The foot of a robot arm is a hollow wedge. This part closes its sloping back and carries the cable sockets. 300 a year.

- It lies at 44° on two side plates, each 12 mm thick, with centre lines 128 mm apart. Each has M4 threads 25, 110 and 195 mm down the slope.
- Distances run from the line where its underside meets the vertical upright. The foot plate meets that underside at 235.8 mm.
- Liquid gasket fills the end seams, if they are under 0.5 mm wide.
- The wedge is 140 mm wide outside.
- Power socket: Ø20 neck, 26 mm square flange, four M2.5 screws on a 19.8 mm square, no access for nuts.
- Data socket: M16 neck with a nut 19 mm across flats. Leave one spare place of the same size; an M16 blanking cap with the same nut shuts it until it is used.
- Workshop dust and splashes; plugs are screwed on and off daily.

A flat closing piece full of holes suits laser cutting, so I take 3 mm 5052-H32 sheet, drill and tap it in a jig, and anodise it. The thickness comes from the power socket: with no nuts behind, its M2.5 screws need threads in the sheet, and 3 mm gives them more than six pitches.

The panel is as wide as the wedge, 140 mm, and runs from 0.4 to 235.5 mm down the slope. At the underside, its square-cut ends then stand about 0.3 mm from the upright and 0.24 mm from the foot, which the gasket can fill. Six 4.5 mm holes take the M4 screws.

The power socket gets a 20.3 mm hole at 147 mm, 25 mm to one side. The data socket's 16.2 mm hole is at 172 mm on the other side, and an equal spare hole lies on the centre line at 205 mm. Spare and data holes are 41 mm apart, so their 19 mm nuts can be turned.

CAD program (build123d, mm):

```python
"""Socket panel."""

from math import cos, radians, sin, sqrt
from types import SimpleNamespace as Sizes
from build123d import *

THREAD = {
    2.5: Sizes(pitch=0.45, core=2.05, free=2.9, bore=5, head=4.5),
    3: Sizes(pitch=0.5, core=2.5, free=3.4, bore=6, head=5.5),
    4: Sizes(pitch=0.7, core=3.3, free=4.5, bore=7.5, head=7),
    5: Sizes(pitch=0.8, core=4.2, free=5.5, bore=9, head=8.5),
    6: Sizes(pitch=1, core=5, free=6.6, bore=11, head=10),
    8: Sizes(pitch=1.25, core=6.8, free=9, bore=15, head=13),
}
WEDGE_W = 140
SIDE_T = 12
PANEL_T, PANEL_L, PANEL_GAP = 3, 235.5, 0.4
PANEL_SCREWS = (25, 110, 195)  # down the slope
POWER_AT, BUS_AT, BLANK_AT = (147, -25), (172, 25), (205, 0)
POWER_HOLE, POWER_PITCH, BUS_HOLE = 20, 19.8, 16.2  # M23 flange socket, M12 socket with an M16 neck
SIDE_Y = (WEDGE_W - SIDE_T) / 2


def polar(r, angle):
    return r * cos(radians(angle)), r * sin(radians(angle))


def bolt_circle(pcd, count, start=0):
    return [polar(pcd / 2, start + k * 360 / count) for k in range(count)]


PANEL_HOLES = [(x, y) for x in PANEL_SCREWS for y in (-SIDE_Y, SIDE_Y)]
POWER_SCREWS = [(POWER_AT[0] + x, -POWER_AT[1] + y) for x, y in bolt_circle(POWER_PITCH * sqrt(2), 4, 45)]

with BuildPart() as panel:
    with BuildSketch():
        with Locations((PANEL_GAP, 0)):
            RectangleRounded(PANEL_L - PANEL_GAP, WEDGE_W, 2, align=(Align.MIN, Align.CENTER))
    extrude(amount=PANEL_T)
    with Locations(PANEL_HOLES):
        Hole(THREAD[4].free / 2)
    with Locations((POWER_AT[0], -POWER_AT[1])):
        Hole(POWER_HOLE / 2 + 0.15)
    with Locations((BUS_AT[0], -BUS_AT[1]), BLANK_AT):
        Hole(BUS_HOLE / 2)
    with Locations(POWER_SCREWS):
        Hole(2.5 / 2)

result = panel.part
```
